A loop of fishing line hangs on this lever under a drone. One end is hinged and the other rests on two sprung balls, until a pull or a push forces it through them. Distances are from the pivot.
- Pivot: a 4 mm pin in a slot 3.5 mm wide.
- Balls: 6 mm, 75.5 mm away and 1.5 mm higher, with centres 7.6 mm apart.
- Line: pulls down with 55 N at 34.5 mm and must stay there until the lever opens. It must then slide off the free end and not chafe.
- Stops: a wall on the balls' side, its lower end 6.5 mm above the pivot. Its face is 4.16 mm from the pivot there, and leans 1 degree toward it on the way up. The lever rests under the wall when shut, and must stop on its face after opening by 110 degrees.
- A spring of 13 N mm must lift the empty lever.
- Sea water. 2,000 a year.

Everything happens in one plane, so the lever is a flat plate, laser-cut from 3 mm stainless steel 316 and tumbled to round the edges that touch the line. It needs no forming tool, and it runs in the slot with about 0.25 mm on each side.

The lever is 13 mm high. The loop lies in a notch 5 mm deep. The flank toward the pivot is steep, at 75 degrees, so the loop can't climb that way and lose its leverage. The other flank is 35 degrees, so the loop slides off as the lever opens. Below the notch 8 mm remain: 55 N gives 1,030 N mm there, or 32 MPa.

The tip is cut away underneath to about 3 mm, so that it rests on the balls and soon clears them. Behind the pivot a heel is angled to lie flat on the wall at 110 degrees. The plate's own weight pulls with about 8 N mm, which the spring can lift.

CAD program (build123d, mm):

```python
"""Assisting arm. Flat, its pivot at the origin. The line's loop lies in the notch; the tip lies on the balls; the heel, swung up, lies flat on the base's end wall."""

import math
from build123d import *

def tan(a):
    return math.tan(math.radians(a))


RELEASE_TOP = -48.5
RELEASE_END = 30.5
BALL_X = -41
BALL_Z = -62.5
BALL_D = 6
BALL_Y = 3.8
PIVOT_X = 34.5
PIVOT_Z = -64
ASSIST_T = 3
ASSIST_H = 13
NOTCH, NOTCH_FLANKS = 5, (75, 35)  # the line's loop can't climb toward the pivot, and slides off toward the tip as the arm opens
ASSIST_SWING = 110
HEEL_L = 11.2
HEEL_W = 4
PIN_SEAT = 4

half, tip, notch = ASSIST_H / 2, BALL_X - 3.5 - PIVOT_X, -PIVOT_X
seat_z = BALL_Z + math.sqrt(BALL_D ** 2 / 4 - (BALL_Y - ASSIST_T / 2) ** 2) - PIVOT_Z
steep, gentle = (1 + NOTCH / tan(flank) for flank in NOTCH_FLANKS)
wall = RELEASE_END - PIVOT_X - (RELEASE_TOP - PIVOT_Z) * tan(1)
heel = [tuple(Vector(wall + x + z * tan(1), z).rotate(Axis.Z, -ASSIST_SWING))[:2] for x, z in ((HEEL_W, HEEL_L), (0, HEEL_L), (0, 0))]
with BuildPart() as arm:
    with BuildSketch() as outline:
        Polygon((half - 1, -half), *heel, (0, half), (notch + steep, half), (notch + 1, half - NOTCH), (notch - 1, half - NOTCH), (notch - gentle, half),
                (tip, half), (tip, seat_z), (tip + 7, seat_z), (tip + 9, -half), align=None)
        Circle(half)
        fillet([v for v in outline.vertices() if v.X < notch + steep + 1 or 1 < v.Y < half - 1], 1)
        Circle(PIN_SEAT / 2 + 0.2, mode=Mode.SUBTRACT)
    extrude(amount=ASSIST_T)

result = arm.part
```
